Two removable battery drawers in a field robot, 120 a year, each need a body round a 4.3 kg pack of 145.4 x 45.4 x 345 mm, which warms up in use and sees bumps of 5 g. The drawer slides on ledges that carry about 10 mm of its underside along each edge, between guides 150.8 mm apart and under a stop 50.6 mm above the ledges, and a wall with the power socket stands 438 mm behind the hull's face. The stop reaches 24 mm forward from that wall; ahead of it at least 4 mm are free above the drawer. End pieces of the pack's section enter 22 mm at the front and at the back, each held by four 3.5 mm tapping screws, two from above and two from below at 50 mm either side of the middle, and the pack's leads need about 30 mm of length between the pack and the rear end piece.

A constant section, open at both ends, is simply a tube. I take a rectangular 6063 extrusion of 150 x 50 mm with 2 mm walls, saw it to length, drill it in a jig and clear all burrs from the inside, where they would cut the pack's PVC wrap; no folding or welding is needed. It runs in the guides with 0.4 mm a side and passes under the stop with 0.6 mm. The inside, 146 x 46 mm, takes the pack with 0.3 mm all round, and the metal helps to spread its heat. These gaps are those of a tube at its nominal size. An ordinary extrusion may be about 1 mm off in a width of 150 mm, and could then jam in the guides or on the pack. So I limit the outside to 150.6 x 50.4 mm at the most and the inside to 145.6 x 45.6 mm at the least, with any bow of the faces included, and each sawn length is tried in a gauge for both.

At 5 g the pack presses with 211 N on a floor that spans 150 mm. That gives about 17 MPa in the 2 mm wall. The case weighs 0.9 kg, which suits a drawer carried by hand.

The length is 420 mm: front piece, pack, lead room and rear piece, with 18 mm left before the socket wall. Eight 3.9 mm holes, 11 mm from the ends, meet the middle of each end piece. The screws' heads are under 3 mm high and about 7 mm wide, so the upper ones pass through the 4 mm above the drawer, and the rear ones end 1.5 mm short of the stop.

The model, in FreeCAD:

```python
"""Battery case. Its front end lies at z = 0, in the hull's face, and it runs inward along -z; y is up."""

import FreeCAD as App
import Part
from FreeCAD import Vector

BOTH = (-1, 1)
Y = Vector(0, 1, 0)
CASE_W, CASE_H, CASE_WALL, CASE_L = 150, 50, 2, 420
PLUG_L = 22
CASE_SCREW_X = 50
CASE_SCREWS = [(s * CASE_SCREW_X, k, z) for z in (-PLUG_L / 2, PLUG_L / 2 - CASE_L) for s in BOTH for k in BOTH]

CASE_BORES = [
    Part.makeCylinder(3.9 / 2, CASE_WALL, Vector(x, k * CASE_H / 2, z), Y * -k)
    for x, k, z in CASE_SCREWS
]

case = Part.makeBox(CASE_W, CASE_H, CASE_L, Vector(-CASE_W / 2, -CASE_H / 2, -CASE_L))
inside = Part.makeBox(
    CASE_W - 2 * CASE_WALL,
    CASE_H - 2 * CASE_WALL,
    CASE_L,
    Vector(-CASE_W / 2 + CASE_WALL, -CASE_H / 2 + CASE_WALL, -CASE_L),
)
case = case.cut(inside)
case = case.cut(CASE_BORES)

result = case
Part.show(result)
```
